- Lets a cabinet's sheet steel shell be screwed to a frame post from inside, with no screw visible outside.
- Datum: the middle of the post's front face. The post is a 31.75 square tube, 459.7 long.
- Three M5 x 40 screws come through the post from behind, at mid-height and 180 above and below it.
- The shell, 1.5 mm steel, runs past the post's outer side, flush with it and square to the front face. The strip is fixed to the shell's inner face.
- Flat rims inside the shell's top and bottom edges leave 453 mm of height free.
- Load: a person leaning or pulling on the shell with 200 N.
- Painted together with the shell.
- 200 a year.

The shell is too thin to hold a thread and must show no screws, so the thread goes into a bar that is welded along the inside of the sheet. S235 welds to the shell and is cheap to laser cut and tap.

The bar is as wide as the post, 31.75. It covers the post's full width, and its outer edge meets the shell, where the stitch welds go.

It is 6.35 thick. An M5 x 40 screw comes 8.25 mm out of the post, so it uses the full thickness, almost eight turns of thread. Spread over three screws, 200 N is a small load.

At 400 mm it leaves about 27 mm to the rim at each end, and 20 mm beyond the outer screws. Strip and holes are symmetrical, so one part fits all four posts.

CAD program (build123d, mm):

```python
"""Shell strip."""

import functools
from types import SimpleNamespace
from build123d import *

TUBE = 31.75
POST_PITCH = 180
STRIP, STRIP_LENGTH = 6.35, 400
PITCH = {2.5: 0.45, 3: 0.5, 4: 0.7, 5: 0.8, 6: 1, 8: 1.25, 10: 1.5, 20: 1.5}
UP = (Align.CENTER, Align.CENTER, Align.MIN)


def half_section(*points):
    """The face to revolve, from corners (diameter, z); a third number chamfers that corner."""
    spots, outline = [Vector(p[0] / 2, p[1]) for p in points], []
    for k, p in enumerate(points):
        neighbours = (spots[k - 1], spots[(k + 1) % len(spots)])
        outline += [spots[k] + (n - spots[k]).normalized() * p[2] for n in neighbours] if len(p) > 2 else [spots[k]]
    with BuildSketch(Plane.XZ) as sketch:
        with BuildLine():
            Polyline(*outline, close=True)
        make_face()
    return sketch.sketch


def holes(places, d, depth, tap=False, blind=False, ream=False, sink=0, counterbore=None, pitch=None):
    """Like holes, each down the -z of its place. A blind thread is drilled three pitches deeper."""
    return SimpleNamespace(places=places, d=d, depth=depth, tap=tap, blind=blind, ream=ream, sink=sink, counterbore=counterbore, pitch=pitch or PITCH.get(d))


def hole_shape(h, above=0.2):
    mouth = [(h.d, above)]
    if h.sink:
        mouth = [(h.sink + 2 * above, above), (h.d, (h.d - h.sink) / 2)]
    if h.counterbore:
        mouth = [(h.counterbore[0], above), (h.counterbore[0], -h.counterbore[1]), (h.d, -h.counterbore[1])]
    foot = [(h.d, -h.depth)]
    if h.tap and h.blind:
        foot += [(h.d - h.pitch, -h.depth), (h.d - h.pitch, -h.depth - 3 * h.pitch)]
    return Solid.revolve(half_section((0, above), *mouth, *foot, (0, foot[-1][1])).face(), 360, Axis.Z)


def drill(patterns):
    """Cuts hole patterns from the part that is being built."""
    for h in patterns:
        shape = hole_shape(h)
        with Locations(*h.places):
            add(shape, mode=Mode.SUBTRACT)


POST_ROWS = (-POST_PITCH, 0, POST_PITCH)


def strip_holes():
    return [holes([Pos(0, y, STRIP) for y in POST_ROWS], 5, STRIP, tap=True)]


@functools.cache
def make_shell_strip():
    with BuildPart() as strip:
        Box(TUBE, STRIP_LENGTH, STRIP, align=UP)
        drill(strip_holes())
    return strip.part


result = make_shell_strip()
```
